Holds a frameless motor behind its reducer in a robot joint. z runs rearward from the reducer's face.

- Reducer: spigot Ø69.94 × 1.5; twelve M4 on Ø98, the first at 15°, clamp reducer and sleeve to the housing.
- Housing: seats a flange at z = 5, inside Ø107; bore Ø88 behind it.
- Stator: Ø76, iron from z = 10 to 40, to be bonded. Its front winding, Ø55 to Ø71, reaches forward to z = 6 and needs 1 mm of air.
- Front bearing 37 × 7 from z = 4, with a wave washer 0.5 high before it. The shaft there is Ø25.
- The rotor's end, Ø44 inside, starts at z = 10 round the bearing.
- End plate: pilot Ø76.04 × 1.5, rim on z = 46.5, four M3 on Ø82 at 45°.
- 16 W must reach the housing. 360 a year.

The rotor runs close inside the stator, so bearing seat, stator seat and pilots have to be concentric. I turn them from 6061, which also carries the heat outward.

A flange Ø106.5 × 5 is clamped between reducer and housing. The barrel is Ø87.94 in the Ø88 bore. The stator seat is Ø76.1, which leaves 0.05 mm of adhesive all round the iron's 30 mm.

Winding and bearing want the same length. Stacking them would lengthen the joint, so the winding lies round the bearing, in a milled groove Ø42 to Ø73 and 5 deep. The iron stops on the ledge outside it, and 3 mm of web stays below. The Ø42 boss left inside holds 6 of the bearing's 7 mm and clears the rotor's Ø44 end by 1 mm. A lip with an Ø33 hole backs the wave washer.

At the rear the wall is 5.9 mm, just wide enough for blind M3 threads 7 deep.

The model, in CadQuery:

```python
"""Large motor sleeve. Here z counts from the middle of the joint: the reducer's face, which is z = 0 in the brief, lies at z = -18."""

import math
import cadquery as cq

SEAM_GAP = 0.5
SLIP = 0.06
BOND = 0.1
front = 60.5
band = 11
seat = 107
floor = 7
gear_length = 36
gear_pilot = 70
gear_pcd = 98
gear_screws = 12
sleeve_d = 88
sleeve_flange = 5
stator = 76
stator_length = 38
boss = 42
web = 8
stator_lift = -4  # its windings reach over both bearings' bosses
winding_room = 1
bearing_d = 37
pillar = 3
pillar_pcd = 82
WAVE_WASHER = 0.5
LIP = 1.5

# heights along the joint's axis
z_cup = -front - SEAM_GAP - band
z_output = z_cup + band + floor
z_gear = z_output + gear_length
z_rib = z_gear + sleeve_flange
z_bearing = z_gear + 2 + LIP + WAVE_WASHER
z_web = z_gear + 2 + web
z_stator = z_web + stator_lift
z_pilot = z_stator + stator_length + winding_room
z_sleeve = z_pilot + 1.5

PITCH = {3: 0.5}
CLEAR = {4: 4.5}
EDGE = 0.3


def turned(points):
    """A round piece, from the corners (diameter, z) of half its section."""
    return (
        cq.Workplane("XZ")
        .polyline([(d / 2, z) for d, z in points])
        .close()
        .revolve(360, (0, 0, 0), (0, 1, 0))
    )


def tapped(d, depth):
    """The cutter of a blind thread, which has three pitches of core hole under it."""
    core = d - PITCH[d]
    end = depth + 3 * PITCH[d]
    tip = end + core / 2 / math.tan(math.radians(59))
    return turned([(0, 0.3), (d, 0.3), (d, -depth), (core, -depth), (core, -end), (0, -tip)])


bore = stator + BOND
outer = sleeve_d - SLIP
sleeve = turned([
    (gear_pilot, z_gear + EDGE), (gear_pilot + 2 * EDGE, z_gear),
    (seat - 0.5, z_gear), (seat - 0.5, z_rib), (outer, z_rib),
    (outer, z_sleeve - EDGE), (outer - 2 * EDGE, z_sleeve),
    (bore + 2 * EDGE, z_sleeve), (bore, z_sleeve - EDGE),
    (bore, z_web),
    (bearing_d + 2 * EDGE, z_web), (bearing_d, z_web - EDGE),
    (bearing_d, z_bearing - WAVE_WASHER), (bearing_d - 4, z_bearing - WAVE_WASHER),
    (bearing_d - 4, z_gear + 2), (gear_pilot, z_gear + 2),
])

# The room for the front winding round the bearing's boss
groove_floor = z_stator - winding_room
winding_groove = (
    cq.Workplane("XY", origin=(0, 0, groove_floor))
    .circle((stator - 3) / 2)
    .circle(boss / 2)
    .extrude(z_web - groove_floor)
)
sleeve = sleeve.cut(winding_groove)

gear_holes = (
    cq.Workplane("XY", origin=(0, 0, z_gear))
    .polarArray(gear_pcd / 2, 180 / gear_screws, 360, gear_screws)
    .circle(CLEAR[4] / 2)
    .extrude(sleeve_flange + 0.2)
)
sleeve = sleeve.cut(gear_holes)

pillar_hole = tapped(pillar, 7).val()
pillar_holes = (
    cq.Workplane("XY", origin=(0, 0, z_sleeve))
    .polarArray(pillar_pcd / 2, 45, 360, 4)
    .eachpoint(lambda place: pillar_hole.moved(place), useLocalCoordinates=True)
)
sleeve = sleeve.cut(pillar_holes.combine())

result = sleeve
```
